Please design a small stop for the front edge of an imaging table. It has two jobs: it lies against the front edge of the plate's riser, and a user in a darkened room finds the middle of the plate's place with a finger.

The table is 12.7 mm thick, with a flat vertical front edge and a 0.4 mm edge break on top. The riser's front edge is flush with it and occupies 1.5 to 5.5 mm above the table top. The stop must touch the riser but stay below its top, so that plates slide over. Paper labels on both sides leave 44 mm of width. No holes may be made in the table. Expect knocks of about 20 N from a hand. Five a year.

Five small pieces with a rounded shape suit filament printing, and PETG takes knocks without cracking easily. One constant section, printed standing on its end, needs no support.

The back is a flat flange, 41 mm wide and 3 mm thick, inside the 44 mm space. It is 16 mm high: 12 mm lies against the table's edge for glue, and 4 mm stands above the table. That gives 2.5 mm of contact with the riser and stays 1.5 mm below its top. With its rounded edges, the glued face is about 39 × 11.6 = 450 mm², so a 20 N push means 0.04 MPa on average. A knock up or down on the barrel's front is harder on the glue, as it acts 14 mm out from it: 20 × 14 = 280 N mm on a section modulus of 39 × 11.6² / 6 = 875 mm³ gives 0.3 MPa at the upper or lower edge. A toughened epoxy on sanded, degreased faces bears that.

A 14 mm barrel in the middle stands 11 mm proud of the flange, where a finger finds it. Fillets of 1.5 mm join it to the flange. A shallow groove, 0.8 mm wide, runs round its front at half height.

The model, in CadQuery:

```python
"""Front stop. z = 0 is its lower end, 12 mm below the table top; y = 0 is its glued back."""

import math

import cadquery as cq

SEAM_W, SEAM_DEEP = 0.8, 0.5
STOP_W = 41
STOP_H = 16
STOP_T = 3
STOP_BARREL_D = 14

barrel_r = STOP_BARREL_D / 2
barrel_x = math.sqrt(barrel_r**2 - (barrel_r - STOP_T) ** 2)  # where the barrel meets the plate's front

stop = (
    cq.Workplane("XY")
    .moveTo(-STOP_W / 2, 0)
    .lineTo(-STOP_W / 2, -STOP_T)
    .lineTo(-barrel_x, -STOP_T)
    .threePointArc((0, -STOP_BARREL_D), (barrel_x, -STOP_T))
    .lineTo(STOP_W / 2, -STOP_T)
    .lineTo(STOP_W / 2, 0)
    .close()
    .extrude(STOP_H)
    .edges("|Z and (not (<X or >X))")
    .fillet(1.5)
    .edges("|Z and (<X or >X)")
    .fillet(1)
)

# the seam round the barrel
seam_outer_r = barrel_r + 1
seam_inner_r = (STOP_BARREL_D - SEAM_DEEP) / 2
seam = (
    cq.Workplane("XY", origin=(0, -barrel_r, STOP_H / 2))
    .moveTo(-seam_outer_r, 0)
    .threePointArc((0, -seam_outer_r), (seam_outer_r, 0))
    .lineTo(seam_inner_r, 0)
    .threePointArc((0, -seam_inner_r), (-seam_inner_r, 0))
    .close()
    .extrude(SEAM_W)
)

result = stop.cut(seam)
```
